Rain and dust must stay out of a vehicle's drive housing at its largest hatch, to IP54. The opening in the 1.9 mm aluminium wall has corners, in mm from a datum on its centre line (forward, up), at (±95, −5), (±215, 195), (±400, 290) and (±400, 392), rounded to 10. The hatch is a flat 1.9 mm sheet that overlaps it by 22 all round, with corners rounded to 15. Along a line 11 outside the opening, 24 rivet nuts stand at the corners and evenly between them, up to 106 apart; their heads are 9 across and 2 high. This part fills the joint between wall and hatch, and has to work again after the hatch has been off. 120 a year.

Two thin sheets over an 800 mm opening won't lie truly flat, and between screws 106 mm apart the hatch can bow outward. The seal therefore needs some depth to follow them. I use closed-cell EPDM foam 3 mm thick, which the 2 mm nut heads let the hatch squeeze by 1 mm. If the hatch bows by half of that, the foam still presses.

It is cut in one piece from sheet, so no corner has a joint to leak. The frame is 22 mm wide and matches the hatch outside and the opening inside. Its 24 holes are 9 mm, to pass the nut heads; the hatch then bears on metal and can't crush the foam. At least 4.8 mm of foam stays on either side of each hole.

CAD program (CadQuery, mm):

```python
"""Side gasket."""

import math
import cadquery as cq

NUT_HEAD = {4: 9, 5: 10, 6: 12}
SIDE_OPENING, SIDE_LAP, SIDE_PITCH = [(95, -5), (215, 195), (400, 290), (400, 392)], 22, 110  # for the drive unit; the most from screw to screw
SIDE_FOAM = 3


def mirrored(half):
    """Half a profile, continued through its mirror image."""
    return [*half, *((-x, y) for x, y in reversed(half))]


def inset(points, by):
    """The parallel to a closed chain of corners, on its left."""
    chain = [cq.Vector(*p) for p in points]
    normals = [cq.Vector(a.y - b.y, b.x - a.x).normalized() for a, b in zip(chain, chain[1:] + chain[:1])]
    corners = [p + (m + n) * (by / (1 + m.dot(n))) for p, m, n in zip(chain, normals[-1:] + normals[:-1], normals)]
    return [(p.x, p.y) for p in corners]


def spaced(points, most):
    """The corners of a polygon, and places between them no further apart than this."""
    places = []
    for a, b in zip(points, [*points[1:], points[0]]):
        count = math.ceil(math.dist(a, b) / most)
        places += [(a[0] + (b[0] - a[0]) * k / count, a[1] + (b[1] - a[1]) * k / count) for k in range(count)]
    return places


SIDE_OPENING_LINE = mirrored(SIDE_OPENING)
SIDE_HATCH_SCREWS = spaced(inset(SIDE_OPENING_LINE, -SIDE_LAP / 2), SIDE_PITCH)


def rounded(points, r):
    """A polygon with a radius at each corner."""
    return cq.Sketch().polygon([*points, points[0]]).vertices().fillet(r).reset()


result = (
    cq.Workplane("XY")
    .placeSketch(rounded(inset(SIDE_OPENING_LINE, -SIDE_LAP), 15))
    .extrude(SIDE_FOAM)
    .cut(cq.Workplane("XY").placeSketch(rounded(SIDE_OPENING_LINE, 10)).extrude(SIDE_FOAM))
    .cut(cq.Workplane("XY").pushPoints(SIDE_HATCH_SCREWS).circle(NUT_HEAD[4] / 2).extrude(SIDE_FOAM))
)
```
